A spray nozzle hangs from a folding stalk beside a drone's 40 mm carbon arm tube. This piece grips the tube and gives the stalk its pivot.

Datum: the tube's axis, y toward the stalk, z up. The pivot is an M6 screw along y. The stalk's head has its face at y 30, with a friction washer between, 18 mm across and 1 mm thick. The head has a cut-out round the pivot, outside the washer, 155° wide. With the stalk hanging, it runs from 30° on one side of straight up to 125° on the other; the drone's two heads are mirror images. Its ends must stop the stalk hanging straight down and after 95° of swing. The tube has a 4 mm locating hole on the side away from the stalk.

A tray passes 24.5 mm above the axis, and another casting begins 18 mm along the tube. The nozzle weighs about 0.5 kg at y 72; at 3 g it twists the grip with 1.1 N m. Pesticide drips on it. Annual quantity: 3,000.

Grip, pivot face and stop in one piece suit a die casting. I use aluminium A380, powder coated, with the bore machined to 40.1 mm so that it closes evenly on the carbon. Machining leaves the bore bare, and aluminium corrodes against carbon where pesticide creeps between them, so the clamp goes on with sealant in the bore. The screw is tightened while the sealant is wet, which presses it out to a bead at both ends and along the slit.

The tray above limits the wall to about 3.5 mm, and the gate is cut off to a flat at 23.25 mm to clear it. The clamp is 30 mm long, which leaves 3 mm to the next casting. A 3 mm slit underneath closes with an M4 screw. A 4 mm pin in the tube's hole sets the angle and takes the 1.1 N m even if the screw loosens.

The boss ends at y 29 in a 30 mm face for the friction washer. A post at the top of this face spans 60°: the cut-out's 155° less 95° of swing. Being centred, it suits both heads. It starts at 9.4 mm radius, just outside the washer, and stands 6 mm high. Four small pockets core the boss round its M6 thread.

The model, in build123d:

```python
"""Stalk clamp. It goes on with sealant in the bore, which keeps pesticide from between aluminium and carbon."""

import math
from build123d import *

def slope(degrees):
    return math.tan(math.radians(degrees))


def polar(radius, degrees):
    return radius * math.cos(math.radians(degrees)), radius * math.sin(math.radians(degrees))


GATE_FLAT = 0.5  # flats where gates are cut off
TUBE_PIN_D = 4
TUBE_D = 40
MOUNT_T = 3.5
CLAMP_BORE = 40.1
KEEL_Z = -35
KEEL_HALF = 7.5
SLIT_W = 3
CLAMP_SCREW_Z = -28.5
STALK_CLAMP_W = 30
STALK_BOSS_D = 25
STALK_BOSS_Y = 29
STALK_FACE_D = 30
STOP_R, STOP_ANGLE, STOP_H, STOP_DRAFT = 9.4, 60, 6, 2  # the stop post is a sector outside the friction washer
UP = (0, 0, 1)


def peg(at, along, d, length, draft=0.0):
    """A round boss, pin or hole that has the diameter d where it starts and narrows by the draft."""
    place = Plane(at, z_dir=along)
    return Solid.make_cone(d / 2, d / 2 - length * slope(draft), length, place) if draft else Solid.make_cylinder(d / 2, length, place)


def gate_flat(at, way):
    """A small flat on the piece in hand, where its gate is cut off."""
    split(bisect_by=Plane(at, z_dir=way), keep=Keep.BOTTOM)


def drill(holes):
    """Cuts holes (mouth, way, diameter, depth[, "tap" or "ream"]) through the piece in hand."""
    add([peg(at, along, d, depth) for at, along, d, depth, *_ in holes], mode=Mode.SUBTRACT)


MOUNT_R = TUBE_D / 2 + MOUNT_T
STALK_CLAMP_HOLES = [((0, STALK_BOSS_Y + 0.5, 0), (0, -1, 0), 6, 11, "tap"), ((0, -MOUNT_R - 1, 0), (0, 1, 0), TUBE_PIN_D, MOUNT_T + 2),
                     ((0, -KEEL_HALF - 0.5, CLAMP_SCREW_Z), (0, 1, 0), 4.5, KEEL_HALF), ((0, SLIT_W / 2 - 0.5, CLAMP_SCREW_Z), (0, 1, 0), 4, KEEL_HALF, "tap")]
STALK_CLAMP_GATE = ((0, 0, MOUNT_R + 0.25 - GATE_FLAT), UP)
PIVOT_FACE = Plane.XZ.offset(-STALK_BOSS_Y)


def boss_pockets():
    return [peg((x, STALK_BOSS_Y, z), (0, -1, 0), 4, 7, 2.5) for x, z in (polar(7.2, angle) for angle in (55, 125, 235, 305))]


def stop_sector(inner, outer, start, end, high):
    """Stands on the clamp's face, between two angles from +x toward +z."""
    with BuildSketch(PIVOT_FACE) as sector:
        Circle(outer)
        Circle(inner, mode=Mode.SUBTRACT)
        Polygon((0, 0), *[polar(4 * outer, angle) for angle in (start, (start + end) / 2, end)], align=None, mode=Mode.INTERSECT)
    return Solid.extrude_taper(sector.sketch.face(), (0, high, 0), STOP_DRAFT)


def stalk_clamp_casting(bore):
    half = STALK_CLAMP_W / 2
    with BuildPart() as clamp:
        add([peg((0, 0, 0), (side, 0, 0), 2 * MOUNT_R + 0.5, half, 1) for side in (1, -1)])
        add([peg((0, 12, 0), (0, 1, 0), STALK_BOSS_D, STALK_BOSS_Y - 12), peg((0, STALK_BOSS_Y, 0), (0, -1, 0), STALK_FACE_D, 3), peg((0, STALK_BOSS_Y - 3, 0), (0, -1, 0), STALK_FACE_D, 3, 45)])
        add(stop_sector(STOP_R, STALK_FACE_D / 2, 90 - STOP_ANGLE / 2, 90 + STOP_ANGLE / 2, STOP_H))
        with BuildSketch(Plane.YZ):
            with Locations((0, KEEL_Z)):
                Rectangle(2 * KEEL_HALF + 0.2, 14, align=(Align.CENTER, Align.MIN))
        extrude(amount=7, both=True, taper=1)
        add([*bore, *boss_pockets()], mode=Mode.SUBTRACT)
        with BuildSketch(Plane.YZ), Locations((0, KEEL_Z - 1)):
            Rectangle(SLIT_W, 20, align=(Align.CENTER, Align.MIN))
        extrude(amount=STALK_CLAMP_W, both=True, taper=-2, mode=Mode.SUBTRACT)
        for side in (1, -1):
            gate_flat(STALK_CLAMP_GATE[0], (side * slope(1), 0, 1))
    return clamp.part


with BuildPart() as clamp:
    add(stalk_clamp_casting([peg((-STALK_CLAMP_W, 0, 0), (1, 0, 0), CLAMP_BORE, 2 * STALK_CLAMP_W)]))
    drill(STALK_CLAMP_HOLES)

result = clamp.part
```
